A double-acting air cylinder in a small gripper needs its piston, 800 of them a year. The bore is 25 mm, hard-anodised aluminium, at up to 8 bar with pneumatic grease.

Take z = 0 at the inner wall, where the piston stops after 8.4 mm of travel. The cap's face is at z 32.7 and must never be touched. Air enters through 2 mm holes at z 5.2 and 31.2, and neither may be shut off.

A 5.96 rod comes through the wall, its end at z 7 when the piston is on the wall. It has an M3 thread 7.5 deep, and the joint must be airtight. A spring round the piston, 23 outside and 19 inside, pushes it off the wall; it must not be pressed shorter than 16.6. The piston also carries a ring magnet 22 x 12 x 2 at the cap end, read by switches through the wall.

Brass suits this piece: it turns quickly, runs on the anodised bore without galling, and leaves the magnet's field alone where steel would divert it. Two chuckings make it.

The boss is 18.6 across, so it centres the spring from inside, and 16.8 long, so the boss reaches the wall before the spring gets to 16.6. Behind it a 24.9 land, 5 long, carries a 21 x 2 O-ring in a 21.5 groove: 1.75 of room for 2 of cord, a 12 per cent squeeze for low friction.

The total length is 24, which leaves 0.3 to the cap at the rear stop. There the land ends at z 30.2, level with the near edge of the air hole, and air passes round the smaller magnet on its 11.8 spigot.

The rod sits in a socket 6 across and 7 deep with its own O-ring. A 6 mm web takes the screw's clamp, and its head is sunk in a 6 mm counterbore.

The model, in build123d:

```python
"""Piston."""

from build123d import *

M3_CLEAR = 3.4
BODY_L = 59
LEAD_IN = 0.3
BORE_D = 25
WALL_TOP = 18.8
CLIP_MARGIN = 1.8
CLIP_TOP = BODY_L - CLIP_MARGIN
TRAVEL = 8.4  # of the piston
SOCKET_D = 6
CAP_T = 4.5
CLIP_T = 1.2
CAP_Z = CLIP_TOP - CLIP_T - CAP_T
PISTON_Z = WALL_TOP + TRAVEL
CAP_GAP = 0.3  # the piston never touches the cap, which therefore goes in free of the spring
PISTON_L = CAP_Z - CAP_GAP - PISTON_Z
PISTON_D, LAND_L, BOSS_D, BOSS_L, BOSS_CHAMFER = BORE_D - 0.1, 5, 18.6, 16.8, 0.5
PISTON_GROOVE_D, PISTON_GROOVE_W = 21.5, 2.5  # O-ring 21 x 2, squeezed 12 per cent
PISTON_GROOVE_Z = BOSS_L + (LAND_L - PISTON_GROOVE_W) / 2
SOCKET_DEPTH, PISTON_WEB, PISTON_CBORE_D = 7, 6, 6
SOCKET_GROOVE_D, SOCKET_GROOVE_W, SOCKET_GROOVE_Z = 7.5, 1.3, 2.5  # O-ring 6 x 1
MAGNET_BORE = 12
SPIGOT_D = MAGNET_BORE - 0.2


def groove(inner_d, outer_d, z, width):
    """Half section of a turned groove, taken out of the sketch that is open."""
    with Locations((inner_d / 2, z)):
        Rectangle((outer_d - inner_d) / 2, width, align=Align.MIN, mode=Mode.SUBTRACT)


land_end = BOSS_L + LAND_L
with BuildPart() as piston:
    with BuildSketch(Plane.XZ):
        Polygon((0, 0), (BOSS_D / 2 - BOSS_CHAMFER, 0), (BOSS_D / 2, BOSS_CHAMFER), (BOSS_D / 2, BOSS_L),
                (PISTON_D / 2 - LEAD_IN, BOSS_L), (PISTON_D / 2, BOSS_L + LEAD_IN), (PISTON_D / 2, land_end - LEAD_IN), (PISTON_D / 2 - LEAD_IN, land_end),
                (SPIGOT_D / 2, land_end), (SPIGOT_D / 2, PISTON_L - LEAD_IN), (SPIGOT_D / 2 - LEAD_IN, PISTON_L), (0, PISTON_L), align=None)
        groove(PISTON_GROOVE_D, BORE_D, PISTON_GROOVE_Z, PISTON_GROOVE_W)
        groove(0, SOCKET_GROOVE_D, SOCKET_GROOVE_Z, SOCKET_GROOVE_W)
    revolve(axis=Axis.Z)
    with Locations(Plane((0, 0, 0), z_dir=(0, 0, -1))):
        CounterSinkHole(SOCKET_D / 2, SOCKET_D / 2 + LEAD_IN, SOCKET_DEPTH, 90)
    with Locations((0, 0, PISTON_L)):
        CounterSinkHole(PISTON_CBORE_D / 2, PISTON_CBORE_D / 2 + LEAD_IN, PISTON_L - SOCKET_DEPTH - PISTON_WEB, 90)
        Hole(M3_CLEAR / 2, PISTON_L)

result = piston.part
```
